Four arms of a quadcopter meet under its deck, and this part closes the joint from below. The payload also hangs from it.

Datum: centre of the four rotors, x left, y rearward, in mm.

- The arms' undersides are flat and 8 above the ground. Button heads 1.65 high will hang below this part.
- M3 bolts pass up at (±12, ±36) and (±18.6, ±27).
- At full thrust the arm roots press down at (0, ±36), with up to 540 N at each place.
- A sling of up to 19 wide carries the payload at the centre; allow 55 N in a hard climb.
- Four board screws, heads 5.7 across, sit above it on a 30.5 square at the centre. They must be reachable from below.
- Needed: 1,000 a year, for dry outdoor use.

Ground clearance decides the thickness. A 3 mm plate with 1.65 mm heads leaves just over 3 mm under the aircraft.

It is routed from phenolic laminate, symmetrical both ways, so it cannot be fitted the wrong way round. A 12 × 40 mm slot along the middle lets the sling pass round the bars beside it. Each bar is 11 mm wide at its waist and sees 27.5 × 54 / 4 / (11 × 3² / 6) = 22.5 MPa. Four 6 mm holes let a driver, and the screw heads, through to the board screws.

The arm roots are the harder case. Between bolts 24 mm apart, on about 20 mm of plate, the stress is 540 × 24 / 4 / (20 × 3² / 6) = 108 MPa. That is near the limit of phenolic, so a flying frame needs this plate in carbon laminate.

The model, in CadQuery:

```python
"""Belly plate."""

import math
import cadquery as cq

DECK_T = 3
M3_CLEAR = 3.2
MID_POST = (12, 36)
ROOT_BOLT = (18.6, 27)
STACK = 30.5
BELLY_PLATE = [(0, 39.7, 0), (8, 39.7, 2), (12, 42, 4), (15, 41, 2), (19.2, 41, 2), (24.7, 29.3, 3), (20, 18, 3), (20, 13, 2), (17, 9.5, 2)]
BELLY_WINDOW, BELLY_ACCESS = (40, 12), 6  # window and screwdriver holes


def outline(corners, thickness):
    """A plate within corners (x, y, radius)."""
    body = cq.Workplane("XY").polyline([c[:2] for c in corners]).close().extrude(thickness)
    for radius in sorted({c[2] for c in corners if c[2]}):
        points = [c[:2] for c in corners if c[2] == radius]
        body = (
            body.edges("|Z")
            .filter(lambda e: any(math.dist(e.Center().toTuple()[:2], p) < 0.01 for p in points))
            .fillet(radius)
        )
    return body


def both_sides(half):
    """The corners of a +x half, and those of its mirror image."""
    return half + [(-x, *rest) for x, *rest in reversed(half) if x]


def both_ends(half):
    """The corners of a +y half, and those of its mirror image."""
    return half + [(x, -y, *rest) for x, y, *rest in reversed(half) if y]


def pair(x, y):
    return [(x, y), (-x, y)]


def four(x, y):
    return pair(x, y) + pair(x, -y)


def square(pitch, y=0):
    return [(a, y + b) for a, b in four(pitch / 2, pitch / 2)]


quarter = BELLY_PLATE[1:]
plate = (
    outline(both_sides(both_ends(quarter)), DECK_T)
    .faces(">Z")
    .workplane(origin=(0, 0, 0))
    .slot2D(*BELLY_WINDOW, angle=90)
    .cutThruAll()
    .faces(">Z")
    .workplane(origin=(0, 0, 0))
    .pushPoints(four(*MID_POST) + four(*ROOT_BOLT))
    .hole(M3_CLEAR)
    .faces(">Z")
    .workplane(origin=(0, 0, 0))
    .pushPoints(square(STACK))
    .hole(BELLY_ACCESS)
)

result = plate
```
